- Connects a gearmotor's shaft to a track's drive wheel and holds the wheel true.
- Datum: the motor's mounting face, with z outward along the shaft.
- Shaft: 5.4 mm across, two flats 3.7 mm apart from z = 2.5 to its end at z = 9; M2 thread 6 mm deep in the end.
- Side panel between motor and wheel: outer face at z = 1.5, not to be touched.
- Wheel: inner face at z = 10.5, 9 mm wide, bore 8 H7, four 4.5 mm holes on a 16 mm circle. Nothing should stand out of its bore.
- Screw heads on the panel come to 19.6 mm from the axis.
- Load: 0.6 N m at stall, either way, and 21 N across the shaft at mid-wheel.
- Required: 4,000 a year.

The part is round apart from its socket and four threads, so it is turned from 6061-T6 bar, then milled and drilled.

A 22 mm flange, 7 mm thick, takes the four M4 threads at full depth and stops 2 mm short of the panel. The spigot is 7.95 mm in diameter and centres the wheel, so the screws only clamp. It ends 2.5 mm inside the wheel's outer face, which hides the 2 mm head of the M2 end screw.

The socket takes 5.5 mm of the shaft with 0.06 mm of play across the flats. If the pressure rises evenly toward the edges of the flats, 0.6 N m gives about 45 MPa there, which this alloy carries easily. A cutter cannot leave sharp corners, so reliefs of 0.8 mm radius make room for the shaft's own. A 0.3 mm lead-in helps it on.

The model, in CadQuery:

```python
"""Hub. The socket takes a TT gearmotor's shaft; the spigot centres the wheel.
Here z = 0 is the flange's face toward the motor, 3.5 mm out from the motor's mounting face."""

from math import hypot, sqrt
import cadquery as cq

TRACK_X = 54  # middle of each track and its wheels
FLANGE_X = 39  # inner face of the side panel, where the motor mounts; this and TRACK_X are from the middle of the chassis
WHEEL_W = 9
PORT_GRID = 8
SPOKES = 4
SHAFT_D = 5.4
SHAFT_FLATS = 3.7
SHAFT_L = 9
HUB_D, HUB_L, HUB_CHAMFER, THREAD_CHAMFER = 22, 7, 0.4, 0.3
SPIGOT_D, SPIGOT_L = 7.95, 6.5
SOCKET_PLAY, SOCKET_RELIEF, SOCKET_CHAMFER, M2_CLEAR = 0.06, 0.8, 0.3, 2.4  # relief: the radius that clears the shaft's corners
M4 = 4
WHEEL_IN = TRACK_X - WHEEL_W / 2
HUB_X = WHEEL_IN - HUB_L
SOCKET_L = FLANGE_X + SHAFT_L - HUB_X
SOCKET_R, SOCKET_FLAT = (SHAFT_D + SOCKET_PLAY) / 2, (SHAFT_FLATS + SOCKET_PLAY) / 2
RELIEF_AT = (sqrt(SOCKET_R**2 - SOCKET_FLAT**2), SOCKET_FLAT - SOCKET_RELIEF)


def socket_section():
    x, y = RELIEF_AT
    # each relief runs from the end of a flat, over its outermost point, to the round side
    out = 1 + SOCKET_RELIEF / hypot(x, y)
    mid_x, mid_y = x * out, y * out
    k = 2 * (x * x + SOCKET_FLAT * y) / (x * x + y * y)
    end_x, end_y = k * x - x, k * y - SOCKET_FLAT
    return (
        cq.Workplane("XY")
        .moveTo(-x, SOCKET_FLAT)
        .lineTo(x, SOCKET_FLAT)
        .threePointArc((mid_x, mid_y), (end_x, end_y))
        .threePointArc((SOCKET_R, 0), (end_x, -end_y))
        .threePointArc((mid_x, -mid_y), (x, -SOCKET_FLAT))
        .lineTo(-x, -SOCKET_FLAT)
        .threePointArc((-mid_x, -mid_y), (-end_x, -end_y))
        .threePointArc((-SOCKET_R, 0), (-end_x, end_y))
        .threePointArc((-mid_x, mid_y), (-x, SOCKET_FLAT))
        .close()
    )


hub = (
    cq.Workplane("XY")
    .circle(HUB_D / 2)
    .extrude(HUB_L)
    .edges("%CIRCLE")
    .chamfer(HUB_CHAMFER)
    .union(cq.Workplane("XY").circle(SPIGOT_D / 2).extrude(HUB_L + SPIGOT_L))
    .faces(">Z")
    .edges()
    .chamfer(HUB_CHAMFER)
    .cut(socket_section().extrude(SOCKET_L))
)
mouth = cq.selectors.BoxSelector((-SPIGOT_D / 2, -SPIGOT_D / 2, -1), (SPIGOT_D / 2, SPIGOT_D / 2, 1), boundingbox=True)
hub = (
    hub.faces("<Z")
    .edges(mouth)
    .chamfer(SOCKET_CHAMFER)
    .cut(cq.Workplane("XY").circle(M2_CLEAR / 2).extrude(HUB_L + SPIGOT_L))
)

result = (
    hub.copyWorkplane(cq.Workplane("XY", origin=(0, 0, HUB_L)))
    .polarArray(PORT_GRID, 0, 360, SPOKES)
    .cskHole(M4, M4 + 2 * THREAD_CHAMFER, 90, HUB_L)  # tapped
)
```
